This is the rear cover of the thumb-button head on a handheld robot, made twelve times a year. It closes a housing whose rear rim, about 51 mm wide and 60 mm tall, lies 17.8 mm behind the head's turning axis; the housing's wall is 2.5 mm thick. Heights count from the seam under the head. One M2 screw on each side comes in through the housing wall, 13 mm behind the axis at height 46; the wall's inner face there is 20.3 mm from the middle. The cable bundle leaves straight back at height 38 through a grommet for a 16 mm hole in a 2 mm panel. Inside, its leads are taped to 9.4 mm, and a tug on them must not reach the plugs. A snap-in rocker switch needs a 13.7 x 8.5 mm cut-out near the top, within reach of a finger.

What matters most here is the cable's pull, so the anchor is part of the cover. A half-round saddle behind the grommet hole has a seat of 9 mm, which squeezes the 9.4 mm taped leads. A cable tie runs through a 3 x 1.6 mm tunnel in it and draws them down.

The cover is printed in resin with its back up and the supports inside, which leaves the outside clean and costs no tool for twelve pieces. A lip reaches 1.3 mm into the housing and aligns the joint. Two lugs carry glued brass inserts for the side screws, since threads in resin would wear.

The back wall is 2 mm at the grommet, as its groove needs. The switch sits in a shallow recess on the sloping upper back, its panel thinned behind the cut-out so that the snaps catch. The cover flares below into a skirt.

The model, in FreeCAD:

```python
"""Head cover. x runs forward from the head's turning axis; the seam under the head, where the brief's heights start, is at z = 184."""

import math
import FreeCAD as App
import Part
from FreeCAD import Vector

SIDES = (-1, 1)
SEATS = {2: (2.4, 4.2, 6.4, 3), 2.5: (2.9, 4.9, 7, 4), 3: (3.4, 6, 7, 4)}
GLUE = 0.1  # on the diameter of a glued seat
PLAY = 0.2  # between printed pieces
WALL = 2.5
LAP = 1.5
CROWN = [(0, 253.5), (10, 253.1), (18, 251.4), (22.8, 247.5), (25.1, 239.5)]
BACK_EDGE = [*CROWN, (24.4, 228), (22, 215), (19.6, 206), (15.8, 199.5), (9, 196.2), (0, 195.4)]
SKIRT_EDGE = [*CROWN, (26.9, 228), (27.8, 214), (28.4, 200), (27, 191.6), (16.5, 190.4), (0, 190.4)]
SPLIT_X = -18
BLEND_R = 3  # the cove from the housing onto the skirt, and the skirt's front edge. Rows: x, share of the blend, top
SKIRT_ROWS = [(-18, 1, 253.5), (-18.7, 0.45, 253.2), (-19.8, 0.1, 252.6), (-21, 0, 252)]
COVER_ROWS = [(-21, 0, 252), (-24, 0.2, 249.3), (-26.5, 0.7, 245.2), (-28.3, 1.7, 240), (-29.5, 3.5, 233.5)]  # x, inset, top
COVER_ROOM = [(-16, 4.2, 249.3), (-19.5, 4.2, 248.7), (-23, 4.3, 245.8), (-25.5, 4.8, 241), (-27.5, 6, 234)]
SIDE_SCREW, SIDE_SEAT, SIDE_GRIP, SKIRT_HOLE = (-13, 230), 22.3, 2.1, (-23.5, 198.5)
LIP_Z = 208
ROCKER_AT, ROCKER_RISE, ROCKER_CUT, ROCKER_RIM = (-25.3, 0, 245.8), 32, (13.7, 8.5), (15, 10.5)
LOOM_D = 11.5
LOOM_Z = 222
GROMMET, CLAMP_X = (16, 12, 21, 2), -21.5  # hole, bore, flange, panel
TAPED_D = 9.4
TAPED_L = 8
TAPE_SQUEEZE = 0.4
SADDLE_R, SADDLE_DROP, TIE_TUNNEL = 13, (LOOM_D - TAPED_D + TAPE_SQUEEZE) / 2, (3, 1.6)  # the tie's tunnel: width and height
ROCKER = App.Placement(
    Vector(*ROCKER_AT),
    App.Rotation(Vector(0, 1, 0), Vector(0, 0, 0), Vector(-math.cos(math.radians(ROCKER_RISE)), 0, math.sin(math.radians(ROCKER_RISE))), "ZXY"))


def peg(at, way, d, length):
    return Part.makeCylinder(d / 2, length, Vector(*at), Vector(*way))


def slab(x, y, z):
    (x0, x1), (y0, y1), (z0, z1) = sorted(x), sorted(y), sorted(z)
    return Part.makeBox(x1 - x0, y1 - y0, z1 - z0, Vector(x0, y0, z0))


def insert_hole(at, way, m, beyond=1, length=None):
    """The seat of a glued brass insert, with room for the screw's tip."""
    length = length or SEATS[m][3]
    return [peg(at, way, m + 1 + GLUE, length + 0.1), peg(at, way, SEATS[m][0], length + beyond)]


def closed_curve(points):
    curve = Part.BSplineCurve()
    curve.interpolate(Points=[Vector(*p) for p in points], PeriodicFlag=True, Parameters=[float(i) for i in range(len(points) + 1)])
    return Part.Wire([curve.toShape()])


def outline(half, inset=0, top=None):
    """A symmetric outline from its right half, drawn in by inset, and with its crown lowered to top."""
    wide, high, low = max(p[0] for p in half), half[0][1], half[-1][1]
    middle, top = (high + low) / 2, high - inset if top is None else top
    right = [(u * (1 - inset / wide), middle + (v - middle) * ((top - middle) if v > middle else (middle - low - inset)) / (high - middle)) for u, v in half]
    return right[::-1] + [(-u, v) for u, v in right[1:-1]]


def upright(x, points):
    return closed_curve([(x, y, z) for y, z in points])


def blended(edge, toward, share):
    """An outline drawn toward another by a share of the blend, which takes less than half of the way."""
    points = []
    for a, b in zip(edge, toward):
        way = Vector(*b) - Vector(*a)
        p = Vector(*a) + way * (share * min(0.45, BLEND_R / max(way.Length, 1)))
        points.append((p.x, p.y))
    return points


def loft(wires):
    return Part.makeLoft(wires, True, False, False, 8)


def loom_saddle():
    """The thick loom's anchor. The tie runs through its tunnel and draws the taped leads into its seat"""
    (wide, high), back = TIE_TUNNEL, COVER_ROOM[-1][0] - 0.5
    front = CLAMP_X + TAPED_L / 2
    saddle = peg((back, 0, LOOM_Z), (1, 0, 0), 2 * SADDLE_R, front - back)
    saddle = saddle.cut(peg((back - 1, 0, LOOM_Z), (1, 0, 0), TAPED_D - TAPE_SQUEEZE, front - back + 2))
    saddle = saddle.common(slab((back - 1, front + 1), (-SADDLE_R - 1, SADDLE_R + 1), (LOOM_Z - SADDLE_R - 1, LOOM_Z)))
    at = (CLAMP_X - wide / 2, 0, LOOM_Z - SADDLE_DROP)
    tunnel = peg(at, (1, 0, 0), LOOM_D + 2 * high, wide).cut(peg(at, (1, 0, 0), LOOM_D, wide))
    return saddle.cut(tunnel)


def side_lug(hand):
    (x, z), y, r = SIDE_SCREW, hand * (SIDE_SEAT - SIDE_GRIP), SEATS[2][2] / 2
    low, high = Vector(x, y, z - r), Vector(x, y, z + r)
    nose = Part.Arc(low, Vector(x + r, y, z), high).toShape()
    sides = Part.makePolygon([high, Vector(x - 15, y, z + r), Vector(x - 15, y, z - r), low])
    return Part.Face(Part.Wire([nose] + sides.Edges)).extrude(Vector(0, -hand * 4, 0))


def make_head_cover():
    saddle, front = loom_saddle(), loft([upright(x, outline(blended(SKIRT_EDGE, BACK_EDGE, share), 0, top)) for x, share, top in SKIRT_ROWS])
    skin = loft([upright(x, outline(SKIRT_EDGE, inset, top)) for x, inset, top in COVER_ROWS])
    inside = loft([upright(x, outline(BACK_EDGE, inset, top)) for x, inset, top in COVER_ROOM])
    lip = Part.Face(upright(SPLIT_X - 1, outline(BACK_EDGE, WALL + PLAY))).extrude(Vector(LAP + 1, 0, 0))
    rocker_cuts = [slab(*[(-s / 2 - 0.3, s / 2 + 0.3) for s in ROCKER_RIM], (0, 5)),
                   slab(*[(-s / 2, s / 2) for s in ROCKER_CUT], (-12, 1)),
                   slab(*[(-s / 2 - more, s / 2 + more) for s, more in zip(ROCKER_CUT, (1.5, 0.3))], (-12, -1.8))]
    cuts = [cut.transformed(ROCKER.toMatrix()) for cut in rocker_cuts]
    cuts += [peg((-35, 0, LOOM_Z), (1, 0, 0), GROMMET[0], 8),
             peg((COVER_ROOM[-1][0], 0, LOOM_Z), (1, 0, 0), GROMMET[2] + 0.6, 2.2)]
    for hand in SIDES:
        cuts += insert_hole((SIDE_SCREW[0], hand * (SIDE_SEAT - SIDE_GRIP), SIDE_SCREW[1]), (0, -hand, 0), 2, 2)
        cuts.append(peg((SKIRT_HOLE[0], hand * 25, SKIRT_HOLE[1]), (0, hand, 0), 3.6, 6))
    cover = skin.fuse(front)
    cover = cover.fuse(lip.common(slab((-25, -10), (-30, 30), (LIP_Z, 260))))
    cover = cover.cut(inside)
    cover = cover.fuse(saddle)
    for hand in SIDES:  # lugs for the side screws
        cover = cover.fuse(side_lug(hand))
    for cut in cuts:
        cover = cover.cut(cut)
    return cover.removeSplitter()


result = make_head_cover()
Part.show(result)
```
